- Job: hold the skins of a drone's tailplane apart near its tip, and keep the end of its spar in place.
- Datum: the spar's axis, 6,180 mm from the aircraft's centre line. The spar is 14.2 mm across here, with a wall of only 0.3 mm.
- Skins: 0.25 mm thick. Their outside follows a NACA 0010 section of 317 mm chord, thickened to a 6 mm trailing edge. The nose is 200 mm ahead of the datum, and the chord plane passes through it.
- The two skins meet at the trailing edge, where their seam needs room to close.
- Load: about 90 Pa over 0.095 m², or 9 N.
- The piece sits far from the tailplane's pivot and should be light.
- 12 a year; air down to -75 °C.

With 9 N to carry, the lightest sheet that can be handled and glued will do: 3 mm foam, cut by laser.

I leave this rib solid. It is only 32 mm high at its thickest. With 9 mm kept along each skin, a window could be no more than 14 mm high there and would shrink toward both ends, so it would save next to nothing and weaken the piece.

The single hole is 14.4 mm, for 0.1 mm of glue round the spar, and has about 6 mm of foam above and below it. The outline follows the inside of both skins from the nose back. It stops 38 mm short of the trailing edge, where the skins are some 14 mm apart, and so leaves the seam free.

The model, in build123d:

```python
"""Tailplane rib H."""

import math
from functools import cache
from build123d import *

CHORD = 1800
SPAR_BACK = 560
BAND = 70  # half the width of the white band at a tip joint
UPPER_ARCS = ((40, 35), (180, 22), (600, 20), (1500, 18), (5000, None))  # radius and turn, from the nose aft
LOWER_ARCS = ((25, 60), (120, 23), (1500, None))
ARC_GAP = 2
LEAD_FLAT = 24  # ahead of the last upper arc, where the modules' leads pass the skin
EDGE = 3  # half the thickness of a trailing edge
LAMINATE = 0.25  # the formed skins of tips and tail, 125 g/m2
TIP_BAY = 990
TIP_CHORDS = (1800, 1745, 1640, 1490, 1325, 1160, 995, 830, 665, 500)
TIP_X = [BAND + k * TIP_BAY for k in range(len(TIP_CHORDS))]
TAIL_ARCS = ((23, 47), (110, 22), (400, 12), (2300, 9), (10000, None))  # NACA 0010, at the wing's chord
TAIL_HALF = 6350
TAIL_PLAN = (200, 1000, 6500, 2.1)  # leading edge to spar, root chord, half axis and fullness of the curved trailing edge
FIN_HEIGHT = 3100
FIN_PLAN = (250, 1000, 3450, 3)
CELL_PITCH = 162
TIP_CELL_X = BAND + 4  # clear of the load rib
TAIL_CELL_X = 6
FIN_CELL_X = 60
BOND = 0.1  # glue line
RIB = 3
RIB_CAP = 9
TRUSS_BAR = 6
TRUSS_CORNER = 4
TAIL_CENTRE = (80, 1.2, -280, 280)  # diameter, wall, from, to
TAIL_SOCKET = TAIL_CENTRE[0] - 2 * (TAIL_CENTRE[1] + BOND)
TAIL_TUBE = ((80, TAIL_SOCKET, 0.8), (TAIL_CENTRE[3], TAIL_SOCKET, 0.8), (6200, 14, 0.3))
TAIL_RIB_X = (900, 1800, 2700, 3600, 4500, 5400, 5790, 6180)


def sin(angle):
    return math.sin(math.radians(angle))


def cos(angle):
    return math.cos(math.radians(angle))


def blend(rows, at):
    """The row at a place between the given rows, on a smooth curve that never overshoots them."""
    k = max(0, min(len(rows) - 2, sum(r[0] <= at for r in rows) - 1))
    rate = lambda i, c: (rows[i + 1][c] - rows[i][c]) / (rows[i + 1][0] - rows[i][0])

    def slope(i, c):
        p, q = rate(max(i - 1, 0), c), rate(min(i, len(rows) - 2), c)
        return 2 * p * q / (p + q) if p * q > 0 else 0

    h = rows[k + 1][0] - rows[k][0]
    t = (at - rows[k][0]) / h
    return [(1 + 2 * t) * (1 - t) ** 2 * rows[k][c] + t * (1 - t) ** 2 * h * slope(k, c) + t * t * (3 - 2 * t) * rows[k + 1][c] + t * t * (t - 1) * h * slope(k + 1, c) for c in range(1, len(rows[0]))]


def between(rows, at):
    """The row at a place on the straight line between two of the given rows."""
    k = max(0, min(len(rows) - 2, sum(r[0] <= at for r in rows) - 1))
    (start, *first), (end, *last) = rows[k : k + 2]
    return [p + (q - p) * (at - start) / (end - start) for p, q in zip(first, last)]


@cache
def wing_arcs(side, foil="wing"):
    """Centre, radius and the two headings of each arc of a section's upper (1) or lower (-1) surface. The last one aims at the trailing edge."""
    point, heading, arcs = Vector(0, SPAR_BACK, 0), 90, []
    for radius, turn in TAIL_ARCS if foil == "tail" else UPPER_ARCS if side > 0 else LOWER_ARCS:
        if foil == "wing":
            point += Vector(0, -cos(heading), side * sin(heading)) * (LEAD_FLAT if side > 0 and not turn else ARC_GAP)
        centre = point - outward(heading, side) * radius
        aim = Vector(0, SPAR_BACK - CHORD, side * EDGE) - centre
        end = heading - turn if turn else math.degrees(math.atan2(aim.Y, side * aim.Z) + math.acos(radius / aim.length))
        arcs.append((centre, radius, heading, end))
        point, heading = centre + outward(end, side) * radius, end
    return arcs


def outward(heading, side):
    return Vector(0, sin(heading), side * cos(heading))


@cache
def wing_line(side, depth=0, foil="wing"):
    """The edges of one surface from nose to trailing edge, so far under the outside."""
    point, edges = Vector(0, SPAR_BACK - depth, 0), []
    for centre, radius, start, end in wing_arcs(side, foil):
        a, b, c = (centre + outward(h, side) * (radius - depth) for h in (start, (start + end) / 2, end))
        edges += [Edge.make_line(point, a)] if foil == "wing" else []
        edges.append(Edge.make_three_point_arc(a, b, c))
        point = c
    return [*edges, Edge.make_line(point, Vector(0, SPAR_BACK - CHORD, side * EDGE) - outward(end, side) * depth)]


def wing_height(y, side, depth=0, foil="wing"):
    edge = next(e for e in wing_line(side, depth, foil)[foil == "wing" :] if (e @ 1).Y <= y + 1e-6)
    if edge.geom_type == GeomType.CIRCLE:
        return edge.arc_center.Z + side * math.sqrt(max(edge.radius**2 - (y - edge.arc_center.Y) ** 2, 0))
    a, b = edge @ 0, edge @ 1
    return a.Z + (b.Z - a.Z) * (y - a.Y) / (b.Y - a.Y)


def on_station(station, side, y, z, depth=0):
    """A point of the full-size section on a station (x, nose, chord, section), whose trailing edge keeps its thickness."""
    x, nose, chord, _ = station
    size = chord / CHORD
    aft = (SPAR_BACK - y) * size
    return Vector(x, nose - aft, z * size + side * EDGE * (1 - size) * (aft - depth) / chord)


@cache
def foil_height(station, y, side=1):
    _, nose, chord, foil = station
    y = SPAR_BACK - CHORD * min(max((nose - y) / chord, 0), 1)
    return on_station(station, side, y, wing_height(y, side, 0, foil)).Z


def foil_line(station, side, depth=0):
    """The edges of one surface of a station from nose to trailing edge, so far under the outside."""
    edges = []
    for edge in wing_line(side, depth * CHORD / station[2], station[3]):
        a, b, c = (on_station(station, side, p.Y, p.Z, depth) for p in (edge @ t for t in (0, 0.5, 1)))
        edges.append(Edge.make_line(a, c) if edge.geom_type == GeomType.LINE else Edge.make_three_point_arc(a, b, c))
    return edges


def stations(start, end, *more):
    """The x of a skin's sections. It runs straight between them, and turns only between two columns of cells"""
    return [start + 3 * CELL_PITCH * k for k in range(1, math.ceil((end - start) / CELL_PITCH / 3))] + list(more)


def tail_plan(plan, places):
    _, root, axis, power = plan
    return [(x, root * math.sqrt(1 - (abs(x) / axis) ** power)) for x in places]


TAIL_STATIONS = [*stations(TAIL_CELL_X, 5200), *(TAIL_CELL_X + k * CELL_PITCH for k in range(32, 38)), 6100, 6200, 6280, TAIL_HALF]
PLANS = {  # rows: x, chord
    "tip": [(x, *blend(list(zip(TIP_X, TIP_CHORDS)), x)) for x in (BAND, *stations(TIP_CELL_X, TIP_X[4]), *TIP_X[5:])],
    "tail": tail_plan(TAIL_PLAN, [*(-x for x in TAIL_STATIONS[::-1]), 0, *TAIL_STATIONS]),
    "fin": tail_plan(FIN_PLAN, [0, *stations(FIN_CELL_X, 1600), *(FIN_CELL_X + k * CELL_PITCH for k in range(11, 19)), FIN_HEIGHT]),
}


def tail_station(x):
    return x, TAIL_PLAN[0], *between(PLANS["tail"], x), "tail"


def disc(x, y, d):
    return Face(Wire.make_circle(d / 2, Plane((x, y, 0))))


def flat(edges):
    """Edges that lie across x, laid on the sketch plane with their y along x and their z along y."""
    return [Plane.YZ.to_local_coords(e) for e in edges]


def hull(*circles):
    """The outline round circles (x, y, radius) that are given counterclockwise."""
    tangents = []
    for (x0, y0, r0), (x1, y1, r1) in zip(circles, circles[1:] + circles[:1]):
        way = math.degrees(math.atan2(y1 - y0, x1 - x0) - math.acos((r0 - r1) / math.hypot(x1 - x0, y1 - y0)))
        tangents.append((way, Edge.make_line((x0 + r0 * cos(way), y0 + r0 * sin(way)), (x1 + r1 * cos(way), y1 + r1 * sin(way)))))
    edges = []
    for k, (x, y, r) in enumerate(circles):
        (before, last), (after, line) = tangents[k - 1], tangents[k]
        middle = before + (after - before) % 360 / 2
        edges += [Edge.make_three_point_arc(last @ 1, (x + r * cos(middle), y + r * sin(middle)), line @ 0), line]
    return Face(Wire(edges))


def windows(nodes, bar=TRUSS_BAR, mitred=False):
    """The round-cornered triangles between the bars of a truss that zigzags through the nodes. In a rib each corner is two straight cuts"""
    faces = []
    for corners in zip(nodes, nodes[1:], nodes[2:]):
        a, b, c = map(Vector, corners)
        sides = [(b - c).length, (c - a).length, (a - b).length]
        centre = (a * sides[0] + b * sides[1] + c * sides[2]) / sum(sides)
        turn = (b - a).cross(c - a).Z
        share = 1 - (bar / 2 + TRUSS_CORNER) * sum(sides) / abs(turn)
        if share > 0.15:
            window = hull(*((p.X, p.Y, TRUSS_CORNER) for p in (centre + (q - centre) * share for q in ((a, b, c) if turn > 0 else (a, c, b)))))
            arcs = [edge for edge in window.outer_wire().order_edges() if edge.geom_type == GeomType.CIRCLE]
            faces.append(Face(Wire.make_polygon([arc @ t for arc in arcs for t in (0, 0.5, 1)])) if mitred else window)
    return faces


def truss(height, fore, aft, bays):
    node = lambda k, side: (y := fore + (aft - fore) * k / bays, height(y, side) - side * (RIB_CAP - TRUSS_BAR / 2))
    return windows([node(0, -1), *(node(k, (-1) ** k) for k in range(bays + 1)), node(bays, -((-1) ** bays))], mitred=True)


def plate(outline, holes, thickness, plane=Plane.YZ):
    """A flat piece, centred on its plane."""
    with BuildPart() as piece:
        with BuildSketch(plane):
            add(outline)
            if holes:
                add(holes, mode=Mode.SUBTRACT)
        extrude(amount=thickness / 2, both=True)
    return piece.part


def rib_edge(station, side, end):
    """The edges along the inside of a skin, from its nose back to y = end."""
    *edges, last = (edge for edge in foil_line(station, side, LAMINATE) if (edge @ 0).Y > end)
    (cut,) = last.intersect(Plane.XZ.offset(-end))
    return [edge.translate((-station[0], 0, 0)) for edge in (*edges, last.trim(0, last.param_at_point(cut)))]


def rib_room(station, end):
    upper, lower = (flat(rib_edge(station, side, end)) for side in (1, -1))
    return Face(Wire([*upper, *lower, Edge.make_line(upper[-1] @ 1, lower[-1] @ 1)]))


def foil_rib(station, spar, thickness=RIB, end=None, holes=()):
    """A truss rib inside two skins; spar: the z and the diameter of its tube."""
    _, nose, chord, _ = station
    end = end or nose - chord + min(70, 0.12 * chord)
    height = lambda y, side: foil_height(station, y, side) - side * LAMINATE
    fore, aft, last = nose - 0.05 * chord, -spar[1] / 2 - 48, max(end + 10, nose - 0.8 * chord)
    if holes:
        aft = min(aft, *(h.bounding_box().min.X - 10 for h in holes))
    cuts = truss(height, fore, spar[1] / 2 + 10, math.ceil(chord / 500))
    if aft > last:
        cuts += truss(height, aft, last, math.ceil((aft - last) / 130))
    return plate(rib_room(station, end), [disc(0, spar[0], spar[1] + 2 * BOND), *holes, *cuts], thickness)


def taper_at(rows, x):
    """The diameter of a tapered spar."""
    (start, d, _), (end, last, _) = rows[-2:]
    return round(d + (last - d) * max(x - start, 0) / (end - start), 1)


number = 7

result = foil_rib(tail_station(TAIL_RIB_X[number]), (0, taper_at(TAIL_TUBE, TAIL_RIB_X[number])))
```
